When a robot's turntable is raised, a hand can reach the place where a pinion drives its gear ring. This piece must keep fingers out. It stands on a steel plate; from the pinion's axis, the plate ends 41 mm outward, and the ring's centre lies 216 mm inward. The pinion is 60 mm over its teeth and the ring 384 mm, and the ring's teeth run from 3 to 21 mm above the plate. Four flush screw heads, 13.4 mm wide, lie on a 70 mm circle around the pinion at 45° to the line of centres. The turntable's flat underside covers pinion and plate edge, 29 mm above the plate. A switching flag under the turntable sweeps past 25 mm above the plate. The yearly need is 1,000.

A U of flat bar closes three sides of the pinion, and the ring itself closes the fourth. Bar of 22 × 3 mm in S235, set on edge, needs only two bends and a weld to the plate.

Its height of 22 mm covers the ring's teeth, which end at 21 mm, and passes under the flag with 3 mm to spare. The turntable closes the top but for a slot of 7 mm over the bar. ISO 13857 asks for 20 mm between such a slot and the danger; the tip circles of pinion and ring cross 17 mm beside the line of centres, which is 22 mm behind the legs' outer faces. The legs stand 76 mm apart on their middle lines, so 6.5 mm remain beside the pinion. They run 22 mm inward from the pinion's axis and stop about 5 mm short of the ring's teeth, too narrow a gap for a finger.

The back of the U lies 39.5 mm out, just inside the plate's edge. Bends of 14 mm radius go round the screw heads with over 4 mm of room.

CAD program (FreeCAD, mm):

```python
"""Pinion guard. Keeps fingers out of the mesh when the deck is raised."""

import FreeCAD as App
import Part
from FreeCAD import Vector

GUARD_HALF, GUARD_LEG, GUARD_R, GUARD_T, GUARD_H = 38, 22, 14, 3, 22


def rounded_block(offset):
    half = GUARD_HALF + offset
    block = Part.makeBox(2 * half, GUARD_LEG + half, GUARD_H, Vector(-half, -GUARD_LEG, 0))
    corners = [
        e for e in block.Edges
        if e.CenterOfMass.y > half - 0.01 and abs(e.CenterOfMass.z - GUARD_H / 2) < 0.01
    ]
    return block.makeFillet(GUARD_R + offset, corners)


guard = rounded_block(GUARD_T / 2).cut(rounded_block(-GUARD_T / 2))

result = guard
Part.show(result)
```
